Upper crankcase half of a 170 cc opposed-twin two-stroke that turns a propeller directly; 360 a year.

Datum: split plane z = 0, shaft axis z. The lower half takes four M5 screws at (±34, ±39) and two 4 mm dowels at (±23, −38). Crank webs, 68 mm across, reach z = 30.5. Ball bearings 17 x 35 x 10 start at z = 32 and 80, and a 17 x 30 x 7 seal at 44.

Cylinders meet faces at x = 41.5 (centre z = −10) and x = −41.5 (centre z = 10), with 56 mm spigots, M5 screws on a 54 mm square, and transfer channels opening into the case. Intake face: y = 46, port 28 x 26, M4 on a 38 mm square. A sensor needs an M3 thread at y = −25, z = 71.

Loads: 345 N up the shaft; 8.5 kN outward from each cylinder.

Decks, intake boss, ribs and a tapering nose point in five directions. Investment casting gives them in one piece, and 360 a year would not repay a die with slides. A356 casts soundly and machines well.

The chamber is 72 mm, 2 mm clear of the webs, with a 5 mm wall. Both bearing seats are bored to 34.98 mm in one set-up, so the shaft runs true over the 48 mm between their centres. A 28 mm throat, 2 mm long, separates the lower bearing from the seal: the bearing pushes the propeller's pull against one side, and the seal stops on the other.

The nose narrows from 54 to 42 mm, leaving 3.5 mm round its bearing. Ribs 4 mm thick, in two crossing planes, carry it down to the case.

Each cylinder screw takes 8.5 / 4 = 2.1 kN, so its thread is 10 mm deep. One dowel hole is round and the other a 5 x 4 mm slot, so that small errors in their spacing do no harm.

The model, in build123d:

```python
"""Upper crankcase."""

import math
from collections import namedtuple
from build123d import *

CLAMP_H = 47
DOWEL_D = 4
DOWEL_DEEP = 6
DOWEL_SLOT = 5
SEAT_T = 4
BUFFER_H = 20
ENGINE_PLATE_T = 4
BUFFER_Z = CLAMP_H + SEAT_T
ENGINE_PLATE_Z = BUFFER_Z + BUFFER_H
FEET_Z = ENGINE_PLATE_Z + ENGINE_PLATE_T
MID_Z = 149
STAGGER = 10
CASE_D, CHAMBER_D, CASE_DECK, CASE_BOLT, CASE_BOSS_H = 82, 72, 41.5, (34, 39), 20
CASE_BOSS, CASE_BOSS_AT = (23, 20), (0.85 * CASE_BOLT[0], 0.92 * CASE_BOLT[1])
PAD_W, PAD_BOLT, SPIGOT_D, WINDOW_X = 68, 27, 56, 27
TRANSFER_OUT = 31
TRANSFER_W = 20
TRANSFER_Y = 3
TRANSFER_AIM = 30
BOOST_W = 14
NOSE_Z = 239
NOSE_D = 42
NOSE_ROOT_D = 54
HALL_Y = 25
HALL_Z = 220
BEARING_D = 35
BEARING_W = 10
SEAL_D = 30
SEAL_W = 7
THROAT_D = 28
THROAT_L = 2
WEB_T = {1: 14, -1: 10}
CENTRE_WEB_T = 7
ROD_GAP = 13
BEARING_SEAT = 34.98
WEB_OFF = CENTRE_WEB_T / 2 + ROD_GAP
CHAMBER_HALF = {side: WEB_OFF + web + 1 for side, web in WEB_T.items()}
BEARING_OFF = {side: half + 0.5 for side, half in CHAMBER_HALF.items()}
CASE_HALF = {side: off + BEARING_W + THROAT_L + SEAL_W for side, off in BEARING_OFF.items()}
INTAKE_Y = 46
INTAKE_W = 50
INTAKE_BOLT = 19
INTAKE_PORT = (28, 26)
X, Y, Z = Vector(1, 0, 0), Vector(0, 1, 0), Vector(0, 0, 1)
BOTH = (1, -1)
PITCH = {2.5: 0.45, 3: 0.5, 4: 0.7, 5: 0.8, 6: 1, 8: 1.25, 10: 1}
Drilling = namedtuple("Drilling", "d at along depth kind")  # kind: drill, ream or tap, through or "blind"


def hole(d, at, along, depth, kind="drill"):
    return Drilling(d, Vector(at), Vector(along), depth, kind)


def corners(x, y):
    return [(x, y), (-x, y), (-x, -y), (x, -y)]


def toward(at, along):
    return Location(Plane(Vector(at), z_dir=Vector(along)))


def boss(d, at, along, length, mode=Mode.ADD):
    with Locations(toward(at, along)):
        Cylinder(d / 2, length, align=(Align.CENTER, Align.CENTER, Align.MIN), mode=mode)


def bore(d, at, along, length):
    boss(d, at, along, length, Mode.SUBTRACT)


def block(xs, ys, zs, mode=Mode.ADD):
    with Locations(tuple(sum(span) / 2 for span in (xs, ys, zs))):
        Box(*(abs(b - a) for a, b in (xs, ys, zs)), mode=mode)


def pad(plane, size, radius, depth, mode=Mode.ADD):
    with BuildSketch(plane) as outline:
        RectangleRounded(*size, radius)
    extrude(outline.sketch, depth, mode=mode)


def turned(points, mode=Mode.ADD):
    """Revolves a section of (radius, z) about Z."""
    revolve(Face(Wire.make_polygon([(r, 0, z) for r, z in points])), Axis.Z, mode=mode)


def lead_in(d, at, along, size=0.5):
    """Chamfers the mouth of a bore."""
    with Locations(toward(at, along)):
        Cone(d / 2 + size, d / 2 - 1, size + 1, align=(Align.CENTER, Align.CENTER, Align.MIN), mode=Mode.SUBTRACT)


def pilot_depth(h):
    return h.depth + 2.5 * PITCH[h.d]


def drill_tip(h):
    with BuildPart() as drill:
        turned([(0, -1), (h.d / 2, -1), (h.d / 2, h.depth), (0, h.depth + 0.3 * h.d)])
    return toward(h.at, h.along) * drill.part


def drilled(holes):
    for h in holes:
        if h.kind == "blind drill":
            add(drill_tip(h), mode=Mode.SUBTRACT)
        else:
            bore(h.d, h.at, h.along, h.depth)
        if h.kind == "blind tap":
            bore(h.d - PITCH[h.d], h.at, h.along, pilot_depth(h))


DOWELS = [(s * 23, -CASE_BOLT[1] + 1) for s in BOTH]
NOSE_H = NOSE_Z - MID_Z


def case_holes(side):
    """The tapped holes for cylinders and intake in the upper (1) or lower (-1) half."""
    holes = [hole(5, (s * CASE_DECK, y, side * PAD_BOLT - s * STAGGER), -s * X, 10, "blind tap") for s in BOTH for y in (-PAD_BOLT, PAD_BOLT)]
    holes += [hole(4, (s * INTAKE_BOLT, INTAKE_Y, side * INTAKE_BOLT), -Y, 8, "blind tap") for s in BOTH]
    return holes + [hole(DOWEL_D, (x, y, 0), side * Z, DOWEL_DEEP, "ream") for x, y in (DOWELS[:1] if side > 0 else DOWELS)]


UPPER_CASE_HOLES = case_holes(1) + [hole(5.5, (x, y, 0), Z, CASE_BOSS_H) for x, y in corners(*CASE_BOLT)]
UPPER_CASE_HOLES += [hole(3, (0, -HALL_Y, HALL_Z - MID_Z), Y, 6, "blind tap")]


def case_casting(side, stock=0):
    """A crankcase half before its ports and holes; stock lies on the faces that are machined."""
    chamber, half = CHAMBER_HALF[side], CASE_HALF[-1]
    with BuildPart() as case:
        boss(CASE_D, (0, 0, -chamber - 5), Z, 2 * chamber + 10)
        boss(NOSE_ROOT_D, (0, 0, -half), Z, 2 * half)
        for s in BOTH:
            pad(Plane((0, 0, -s * STAGGER), x_dir=Z, z_dir=s * X), (PAD_W, PAD_W), 7, CASE_DECK + stock)
        pad(Plane((0, 25, 0), x_dir=X, z_dir=Y), (INTAKE_W, INTAKE_W), 6, INTAKE_Y + stock - 25)
        for (x, y), middle in zip(corners(*CASE_BOLT), corners(*CASE_BOSS_AT)):
            pad(Plane((*middle, -CASE_BOSS_H)), CASE_BOSS, 6, 2 * CASE_BOSS_H)
            if side < 0:
                boss(12, (x, y, 0), -Z, MID_Z - FEET_Z + stock)
                block((x - 6, x + 6), (y, y * 0.68), (0, 1 - PAD_W / 2 - math.copysign(STAGGER, x)))
        if side > 0:
            turned([(0, half), (NOSE_ROOT_D / 2, half), (NOSE_D / 2, NOSE_H - 12), (NOSE_D / 2, NOSE_H + stock), (0, NOSE_H + stock)])
            for plane in (Plane.XZ, Plane.YZ):
                with BuildSketch(plane):
                    Polygon((-39, chamber), (39, chamber), (39, half - 5), (19, NOSE_H - 15), (-19, NOSE_H - 15), (-39, half - 5), align=None)
                extrude(amount=2, both=True)
            block((-6, 6), (-HALL_Y, 0), (half, NOSE_H - 8))
        split(bisect_by=Plane.XY.offset(-side * stock), keep=Keep.TOP if side > 0 else Keep.BOTTOM)
        bore(CHAMBER_D - 2 * stock, (0, 0, -side), side * Z, chamber + 1 - stock)
        bore(THROAT_D - 2 * stock, (0, 0, 0), side * Z, NOSE_H + 1)
    return case.part


def transfers():
    """The scavenge channels about the bore, exhaust on +Y: two aimed at the rear wall, and the boost channel in it."""
    lean = math.tan(math.radians(TRANSFER_AIM))
    with BuildSketch() as channels:
        for s in BOTH:
            edge = [(s * x, TRANSFER_Y + k * TRANSFER_W / 2 - (TRANSFER_OUT - x) * lean) for x, k in ((8, -1), (TRANSFER_OUT, -1), (TRANSFER_OUT, 1), (8, 1))]
            Polygon(*edge[::s], align=None)
        with Locations((0, -TRANSFER_OUT)):
            Rectangle(BOOST_W, 16, align=(Align.CENTER, Align.MIN))
        fillet(channels.vertices(), 4.5)
    return channels.sketch


def case_window(s):
    return Plane((s * WINDOW_X, 0, -s * STAGGER), x_dir=-Z, z_dir=s * X)


def crankcase(side, holes):
    seal = CASE_HALF[side] - SEAL_W
    with BuildPart() as case:
        add(case_casting(side))
        bore(BEARING_SEAT, (0, 0, 0), side * Z, BEARING_OFF[side] + BEARING_W)
        lead_in(BEARING_D, side * CHAMBER_HALF[side] * Z, side * Z)
        bore(SEAL_D, side * seal * Z, side * Z, NOSE_H)
        if side > 0:
            turned([(0, NOSE_H), (BEARING_D / 2 + 0.5, NOSE_H), (BEARING_SEAT / 2, NOSE_H - 0.5), (BEARING_SEAT / 2, NOSE_H - BEARING_W), (0, NOSE_H - BEARING_W)], Mode.SUBTRACT)
        lead_in(SEAL_D, (NOSE_H - BEARING_W if side > 0 else -CASE_HALF[side]) * Z, -side * Z, 0.3)
        for s in BOTH:
            bore(SPIGOT_D + 0.2, case_window(s).origin, s * X, 20)
            extrude(case_window(s) * transfers(), 20, dir=s * X, mode=Mode.SUBTRACT)
        pad(Plane((0, 28, 0), x_dir=X, z_dir=Y), INTAKE_PORT, 6, 20, Mode.SUBTRACT)
        drilled(holes)
    return case.part


def dowel_slot():
    """The first dowel locates the upper half; the second only clocks it, in a slot that points at the first."""
    with BuildSketch() as slot:
        with Locations(DOWELS[1]):
            SlotOverall(DOWEL_SLOT, DOWEL_D)
    return slot.sketch


with BuildPart() as case:
    add(crankcase(1, UPPER_CASE_HOLES))
    extrude(dowel_slot(), DOWEL_DEEP, mode=Mode.SUBTRACT)

result = case.part
```
